A robot's wheel shaft carries two sealed bearings and a wheel, all clamped endwise by one end screw. The same ring is wanted in two places: between the bearings' inner rings, and between the outer bearing and the wheel hub.

Requirements:
- Shaft: 20 mm diameter.
- Gap to fill: 5.5 mm in both places.
- Bearing inner rings: 27 mm outside. The seals just beyond must not be touched.
- Clamp force through the ring: up to 17 kN.
- It turns with the shaft and carries no torque.
- A wider ring, also 5.5 mm long, stands between the bearings' outer rings. The ring wanted here must not be the shorter of the two, or the end screw would load the bearings against each other. The outer rings have at least 0.1 mm of end play between their stops.
- It is fitted by hand, and the bearing faces must not be scored.
- Two per wheel, two wheels per robot: 600 a year.

The ring has to pass 17 kN through a narrow band: outside the 20 mm shaft and inside the 27 mm edge of the bearing's inner ring. A bore of 20.2 mm slides on by hand. An outside of 26 mm stays 0.5 mm inside the ring's edge all round, clear of the seal.

The edges are broken by 0.3 mm so they can't score a bearing face. That leaves an end face from 20.8 to 25.4 mm. The bearing's own bore edge is rounded by up to 1 mm, so the two may touch only from 22 mm outward, on 127 mm². The stress is 17,000 / 127 = 134 MPa, under 60% of the 235 MPa that S235 stands, so nothing harder is needed.

It is turned from tube, which saves drilling out the core, then parted off and faced to between 5.50 and 5.55 mm. The ends must be parallel, or they would tilt the bearings when the screw is tightened. The length counts too: the ring between the outer rings must be held to between 5.45 and 5.50 mm, so that this one is 0 to 0.1 mm longer. The outer rings' end play takes that up, and the screw can't load the bearings against each other.

The part in FreeCAD (millimetres):

```python
"""Inner spacer."""

import FreeCAD as App
import Part
from FreeCAD import Vector

SPACER_L = 5.5
INNER_SPACER = (20.2, 26)


def turned(outside, inside):
    """A round piece, from its outside and inside as (radius, z)."""
    points = [Vector(r, 0, z) for r, z in [*outside, *inside[::-1]]]
    section = Part.Face(Part.makePolygon(points + points[:1]))
    return section.revolve(Vector(0, 0, 0), Vector(0, 0, 1), 360)


def ring(bore, outside, start, end, edge=0.3):
    """Outside and inside of a plain ring with broken edges."""
    r, R = bore / 2, outside / 2
    return [(R - edge, start), (R, start + edge), (R, end - edge), (R - edge, end)], [(r + edge, start), (r, start + edge), (r, end - edge), (r + edge, end)]


def make_inner_spacer():
    return turned(*ring(*INNER_SPACER, 0, SPACER_L))


result = make_inner_spacer()
Part.show(result)
```
